One part joins the cross carriage of a probe positioner to its upright slide and holds the upright feed nut. Measure back from the feed screw's axis and up from the upright bed's top. That bed lies from 4.5 to 13 mm back, 30 mm wide, with M2 threads 8.75 mm back and 10.5 mm either side. The cross carriage runs from 21 to 50.5 mm back, its top at 0.5 mm, with M2 threads 29 and 46.5 mm back, 2 mm to one side and 4.5 mm to the other. The moving carriage ahead of the bed raises two ears to 3 mm, with an 11 mm gap between them; a head plate moves 5 mm ahead of the axis. The nut, pushed up with 22 N, has a head 8.04 mm across and 3 mm long under a 7.04 mm neck. A rear panel is screwed on at 2.25 mm height, 11 mm either side. The stack must be light; 300 a year.

Two slides have to be held square to each other at little weight, so the body is milled from 6061 and anodised. It holds about 5.5 cm³, or 15 g.

Its underside is stepped to its neighbours: 4 mm thick over the bed, 3.5 mm over the cross carriage and a 1 mm lip above the ears. A rib 8 mm wide hangs between bed and carriage. It touches the bed's back over 1.5 mm and the carriage's front over 2 mm, and so squares one to the other.

The nut sits in a boss 10 mm wide, which passes the ears' gap with 0.5 mm each side. Its seat is bored from below, so the thrust presses the shoulder home. The boss bends at the bed's edge with 22 × 4.5 = 99 N mm, about 4 MPa. Steps and seat are cut in one set-up, and the screw heads are sunk 2.2 mm into the top.

CAD program (build123d, mm):

```python
"""Upper body. x runs back and z up; the feed screw's axis is at x = -0.5, y = 0, and the upright bed's top at z = 30.5."""

from collections import namedtuple
from build123d import *

GAP = 0.2  # between faces that only pass each other
LEAD_IN = 0.3
PITCH = {1.6: 0.35, 2: 0.4, 2.5: 0.45}
M2_CLEAR = 2.2
M2_SEAT = 4.2
M2_SEAT_DEPTH = 2.2
M2_THREAD = 4.2
PILOT_UNDER, PILOT_PAST = 0.3, 0.6  # a pin's hole is drilled smaller and deeper than it is reamed, and the pin stops on the step
BASE_L = 60
BASE_H = 4.7
COVER_T = 0.5
DECK = BASE_H + COVER_T
STROKE = 12
X_SET = 1
Y_SET = 8.5
SLIDE_W = 30
RAIL_W = 18
RAIL_H = 3.5
BED_T, Z_BED_T = 4.5, 8.5
X_BED_L = 32
X_WEB, Y_WEB, Z_WEB = 3.5, 6.3, 6
CORNER_R = 1.6
SCREW_AXIS = 1
BRACKET_T = 4
NUT_D = 8
NUT_HEAD_L = 3
NUT_NECK_D = 7
X_SLIDE = Plane(((BASE_L + X_BED_L) / 2, 0, DECK + BED_T + RAIL_H), x_dir=(-1, 0, 0), z_dir=(0, 0, 1))
CROSS_Z = X_SLIDE.origin.Z + X_WEB
Y_SLIDE = Plane((X_SLIDE.origin.X - X_SET - RAIL_W / 2, BRACKET_T - SLIDE_W / 2, CROSS_Z + BED_T + RAIL_H), x_dir=(0, 1, 0), z_dir=(0, 0, 1))
MID = Y_SET - STROKE / 2  # the middle plane of body and head
ROOF_T, LIP_T, RIB_T, BOSS_W = 3.5, 1, 5.5, 10
ROOF_Z = Y_SLIDE.origin.Z + Y_WEB
TOP = ROOF_Z + ROOF_T
RIB_FRONT, RIB_REAR, BODY_REAR = 12.5, 20.5, 50
Z_SLIDE = Plane((RIB_FRONT - Z_BED_T - RAIL_H, MID, TOP - BRACKET_T), x_dir=(0, 0, -1), z_dir=(-1, 0, 0))
PLATE_BACK = Z_SLIDE.origin.X - Z_WEB
BODY_FRONT = PLATE_BACK + GAP


def inside(frame, points):
    """Points of the product, in a piece's own frame."""
    return [tuple(round(v, 3) for v in frame.to_local_coords(Vector(p))) for p in points]


BODY = Plane((0, MID, 0))
ROOF_SCREWS = [(x, MID + y, ROOF_Z) for x in (28.5, 46) for y in (-2, 4.5)]
WALL_SCREWS = [(RIB_FRONT - Z_BED_T / 2, MID + y, TOP - BRACKET_T) for y in (-10.5, 10.5)]
PANEL_SCREWS = [(BODY_REAR, MID + y, TOP - ROOF_T / 2) for y in (-11, 11)]
BODY_PLAN = (BODY_FRONT, BODY_REAR, -SLIDE_W / 2, SLIDE_W / 2)
Holes = namedtuple("Holes", "kind d depth face points through")
WAYS = {"+X": (1, 0, 0), "-X": (-1, 0, 0), "+Y": (0, 1, 0), "-Y": (0, -1, 0), "+Z": (0, 0, 1), "-Z": (0, 0, -1)}


def holes(kind, d, depth, face, level, points, through=False):
    axis = "XYZ".index(face[1])
    mouths = [tuple(level if k == axis else p[k] for k in range(3)) for p in points]
    return Holes(kind, d, depth, face, mouths, through)


def nut_seat(face, level, at):
    return [holes("drill", NUT_NECK_D + GAP, BRACKET_T, face, level, [at], True), holes("bore", NUT_D, NUT_HEAD_L, face, level, [at])]


BODY_HOLES = [
    *nut_seat("-Z", TOP - BRACKET_T, (Z_SLIDE.origin.X - SCREW_AXIS, 0)),
    holes("drill", M2_CLEAR, BRACKET_T, "+Z", TOP, inside(BODY, WALL_SCREWS + ROOF_SCREWS), True),
    holes("seat", M2_SEAT, M2_SEAT_DEPTH, "+Z", TOP, inside(BODY, WALL_SCREWS + ROOF_SCREWS)),
    holes("tap", 2, M2_THREAD, "+X", BODY_REAR, inside(BODY, PANEL_SCREWS)),
]
DOWN = (Align.CENTER, Align.CENTER, Align.MAX)
CUT = Mode.SUBTRACT


def slab(plan, z0, z1, radius=0, mode=Mode.ADD):
    """A rectangle in plan, extruded from z0 to z1."""
    x0, x1, y0, y1 = plan
    with BuildSketch(Plane.XY.offset(z0)) as outline:
        with Locations(((x0 + x1) / 2, (y0 + y1) / 2)):
            Rectangle(x1 - x0, y1 - y0)
        if radius:
            fillet(outline.vertices(), radius)
    extrude(outline.sketch, z1 - z0, mode=mode)


def drill(table):
    for hole in table:
        r = hole.d / 2
        with Locations(*[Plane(p, z_dir=WAYS[hole.face]) for p in hole.points]):
            Cylinder(r, hole.depth, align=DOWN, mode=CUT)
            if hole.kind == "tap" and not hole.through:
                Cylinder(r - PITCH[hole.d] / 2, hole.depth + 1.5 * PITCH[hole.d], align=DOWN, mode=CUT)
            if hole.kind == "step":
                Cylinder(round(hole.d - PILOT_UNDER, 1) / 2, hole.depth + PILOT_PAST, align=DOWN, mode=CUT)
            if hole.kind in ("ream", "bore", "socket", "step"):
                Cone(r, r + LEAD_IN, LEAD_IN, align=DOWN, mode=CUT)


sides, wall = BODY_PLAN[2:], RIB_FRONT - Z_BED_T
with BuildPart() as body:
    slab(BODY_PLAN, TOP - LIP_T, TOP)
    chamfer(body.faces().sort_by(Axis.Z)[-1].edges(), LEAD_IN)
    slab((RIB_REAR, BODY_REAR, *sides), ROOF_Z, TOP - LIP_T)
    # The rib squares the Z bed to the Y carriage
    slab((RIB_FRONT, RIB_REAR, *sides), TOP - RIB_T, TOP - LIP_T)
    with BuildSketch(Plane.XY.offset(TOP - BRACKET_T)) as seat:
        with Locations((RIB_FRONT, 0)):
            Rectangle(Z_BED_T, SLIDE_W, align=(Align.MAX, Align.CENTER))
            Rectangle(RIB_FRONT - BODY_FRONT, BOSS_W, align=(Align.MAX, Align.CENTER))
        fillet([v for v in seat.vertices() if abs(v.X - wall) < GAP and abs(v.Y) < BOSS_W], CORNER_R)
    extrude(amount=BRACKET_T - LIP_T)
    drill(BODY_HOLES)

result = body.part
```
